A robot's demonstration table stands on a single leg, which is welded into a steel stand.

- Below: a floor plate 8 mm thick, with a 6.6 mm drain hole under the middle of the leg. Datum: its top face.
- Above: a table top of 600 x 295 mm, 6 mm steel, whose underside lies 384 mm above the datum. The leg stands in the middle of its length.
- From the side: a beam of 80 mm square tube, its centre 117 mm above the datum and 2 mm off the leg's middle, welded on all round.
- A person may lean on the end of the table with 300 N.
- The finished weldment is painted; it stands indoors.
- 450 a year.

A leaning person bends the leg and, more severely, the thin table top where it leaves the leg. So the leg's width matters more than its wall. I take square tube of S235, 100 x 100 x 3 mm, sawn to 384 mm.

The table top then overhangs by 250 mm. A strip as wide as the leg sees 300 x 250/600 = 125 MPa. On a 60 mm tube the overhang would be 270 mm and the strip narrower, which gives 225 MPa, almost the yield of 235. The leg itself sees under 3 MPa.

The flat of the side is 88 mm wide between the rounded corners. The 80 mm beam, 2 mm off centre, still lands wholly on it, and its fillet weld has an even gap.

Floor plate and table top cover the ends of the tube, and the welding bench can shut the plate's drain hole, so a 5 mm vent, 30 mm above the foot, lets the hot air out during welding. Water that gets in through the vent when the stand is washed for painting runs out by the drain.

The part in OpenSCAD (millimetres):

```openscad
// Table leg.

$fn = 96;

STAND_H = 190;
SOLE_T = 8;
TABLE_Z = STAND_H + 208;
TABLE_T = 6;
LEG = 100;
LEG_WALL = 3;
LEG_H = TABLE_Z - TABLE_T - SOLE_T;
eps = 0.5;

module rounded_square(size, r) {
    offset(r = r)
        square(size - 2 * r, center = true);
}

module tube_vent(size) {
    translate([-size / 2 - eps, 0, 30])
        rotate([0, 90, 0])
            cylinder(d = 5, h = LEG_WALL + 2 * eps);
}

module leg(size, length) {
    difference() {
        linear_extrude(height = length)
            difference() {
                rounded_square(size, 2 * LEG_WALL);
                rounded_square(size - 2 * LEG_WALL, LEG_WALL);
            }
        tube_vent(size);
    }
}

leg(LEG, LEG_H);
```
